- Sun and rain shield for a camera pod that tilts 90 degrees up and down.
- Datum: the pod's middle, which lies on the tilt axis. x forward, y outward, z up.
- Pod: 81 mm wide and 88 mm high, with end faces at x ±66. The glass reaches up to z 17 in front of the camera.
- Two ribs along the pod's top, at y ±18, end at z 50. They carry M3 threads at x ±40.
- The head's housing stands at y -47.
- Nothing may pass 105 mm from the tilt axis, or it strikes the mast's top plate.
- A hand may grab the front edge: 50 N.
- Outdoors in full sun, -20 to 50 °C; one for each robot, 100 robots a year.

A shade works best with air behind it, and the ribs already hold it 6 mm off the pod. So the hood can be one thin sheet: 1.5 mm 5052, laser-cut, bent once, tumbled to take off sharp edges, and powder coated.

It runs from x -70 to 78. The 12 mm in front of the pod let rain drip clear of the glass. They begin to shade it when the sun stands above 70 degrees, and cover it wholly above 81. The front top corner is then √(78² + 51.5²) = 93.5 mm from the tilt axis, 11 mm inside the limit.

On the outer side the sheet bends down on a 10 mm radius to a lip that ends at z 23, with 4 mm of air beside the pod. Toward the housing it stays flat and stops at y -38, 9 mm clear.

Pulled up at its front edge, the sheet bends at the front screws: 50 N × 38 mm over the flat's 66 mm of width, less the holes and without the lip's help, gives 77 MPa, about 40% of yield. The free corners are rounded by 6 and 12 mm.

The part in CadQuery (millimetres):

```python
"""Left hood."""

import cadquery as cq

CLEAR = {3: 3.4, 4: 4.5, 5: 5.5, 6: 6.6}
POD = (81, 88)
HOOD_T, HOOD_RIB, HOOD_X, HOOD_Y, HOOD_LIP, HOOD_R = 1.5, 6, (-70, 78), (-38, 46), 23, 10
HOOD_SCREWS = (80, 36)

HOOD_Z = POD[1] / 2 + HOOD_RIB

inner, outer = HOOD_Y[0], HOOD_Y[1] - HOOD_T
x0, x1 = HOOD_X

result = (
    cq.Workplane("YZ", origin=(x0, 0, 0))
    .moveTo(inner, HOOD_Z)
    .lineTo(outer - HOOD_R, HOOD_Z)
    .tangentArcPoint((outer, HOOD_Z - HOOD_R), relative=False)
    .lineTo(outer, HOOD_LIP)
    .lineTo(outer + HOOD_T, HOOD_LIP)
    .lineTo(outer + HOOD_T, HOOD_Z - HOOD_R)
    .tangentArcPoint((outer - HOOD_R, HOOD_Z + HOOD_T), relative=False)
    .lineTo(inner, HOOD_Z + HOOD_T)
    .close()
    .extrude(x1 - x0)
    .edges("|Y and <Z").fillet(6)
    .edges("|Z and <Y").fillet(12)
    .faces(">Z").workplane(origin=(0, 0, 0))
    .rarray(*HOOD_SCREWS, 2, 2)
    .hole(CLEAR[3], HOOD_T)
)
```
